Stones and shoes strike the lower sides of a delivery robot's cabin, round the wheel arches. Each side needs a guard there. Distances are from the middle of the side, and the layout is the same ahead and behind. Heights are above the ground.

- The wall leans out 2.7° toward the bottom. Its corners have a radius of 92 mm, starting about 149 mm out.
- Above is a white film, whose lower edge is at 231 out to 80 mm, rises to 258 at 105 mm and stays there.
- The cabin's floor is at 200.
- The wheel arch starts at the floor 80 mm out and climbs to 232 at 104 mm. It is level to 175 mm, then rises 0.32 mm per mm.
- The wall's lower edge, along the floor and the arches, is rounded to 4.5 mm.
- The guard must end by 210 mm out.
- Wet, grit, frost and sun. 500 a year.

Since the side is alike fore and aft, a symmetrical guard turned half round also fits the other side. One mould then makes all 500.

EPDM rubber, 3 mm thick, gives under a stone and stands weather. It is compression moulded to the wall's lean and corner curve, so it lies on without being forced, and it is bonded.

The outline fills the space between film and arch. It leaves 0.5 mm to the film and 1 mm to the arch's roof, so neither edge has to be trimmed. Between the wheels it runs from 202 up to 230.5. Over each wheel it narrows to a strip 24.5 mm high, which tapers to about 14 mm where it ends, 208 mm out. All corners of the outline are rounded, from 4 to 40 mm, which leaves no points to peel.

The lower edge overhangs the round on the wall's edge, as a guard that ended above it would leave the round bare to stones. Its last 2.7 mm between the wheels and 3.7 mm over them don't touch the wall, and the gap opens to about 0.9 and 1.8 mm. Grit and ice would get in there and lift the guard, so a 3 mm bead of elastic adhesive fills this wedge along the whole lower edge when the guard is bonded, and what is squeezed out is wiped flush. The rubber's back is primed first, since adhesives hold poorly on bare EPDM.

The part in CadQuery (millimetres):

```python
"""Protector. The rubber band under the white film on the robot's left; turned round, it serves the right.

x points out from the robot's middle, y runs along the side from its middle, and z is the height above the ground."""

import math
import cadquery as cq

CABIN_W = 364
CABIN_L = 454
CABIN_R = 92
CABIN_Z = (200, 524)
LEAN = 2.7
ARCH_Z = 232
ARCH_Y = (80, 104, 175)
ARCH_RISE = 0.32
SKIRT = [(208, 258), (105, 258), (80, 231)]  # the line between film and protector: y and z, the same ahead and behind
PROTECTOR_T = 3
SLOPE = math.tan(math.radians(LEAN))


def rounded_polygon(*points):
    """A face through the points (x, y, radius); the third number rounds that corner."""
    flat = [p[:2] for p in points]
    shape = cq.Sketch().polygon(flat + flat[:1])
    for x, y, radius in points:
        shape = shape.vertices(cq.selectors.NearestToPointSelector((x, y, 0))).fillet(radius).reset()
    return shape


def hull(inset=0):
    """The cabin's leaning walls with their round corners, running on above and below it."""
    z0 = CABIN_Z[0] - 20
    grow = 2 * ((CABIN_Z[1] - z0) * SLOPE - inset / math.cos(math.radians(LEAN)))
    return (
        cq.Workplane("XY", origin=(0, 0, z0))
        .rect(CABIN_W + grow, CABIN_L + grow)
        .extrude(CABIN_Z[1] + 20 - z0, taper=LEAN)
        .edges("not(<Z or >Z)")
        .fillet(CABIN_R - inset)
    )


# The lower edge overhangs the round on the wall's edge; a bead of elastic adhesive fills the wedge behind it
(end, high), (step, _), (dip, low) = SKIRT
half = [(dip + 0.3, low - 0.5, 10), (step + 0.3, high - 0.5, 6), (end, high - 0.5, 4), (end, ARCH_Z + 1 + ARCH_RISE * (end - ARCH_Y[2]), 4),
        (ARCH_Y[2], ARCH_Z + 1, 40), (ARCH_Y[1] - 0.5, ARCH_Z + 1, 11), (ARCH_Y[0], CABIN_Z[0] + 2, 8)]
band = (
    cq.Workplane("YZ")
    .workplane(offset=100)
    .placeSketch(rounded_polygon(*((-y, z, r) for y, z, r in half), *half[::-1]))
    .extrude(150)
    .intersect(hull(-PROTECTOR_T))
    .cut(hull())
)

result = band
```
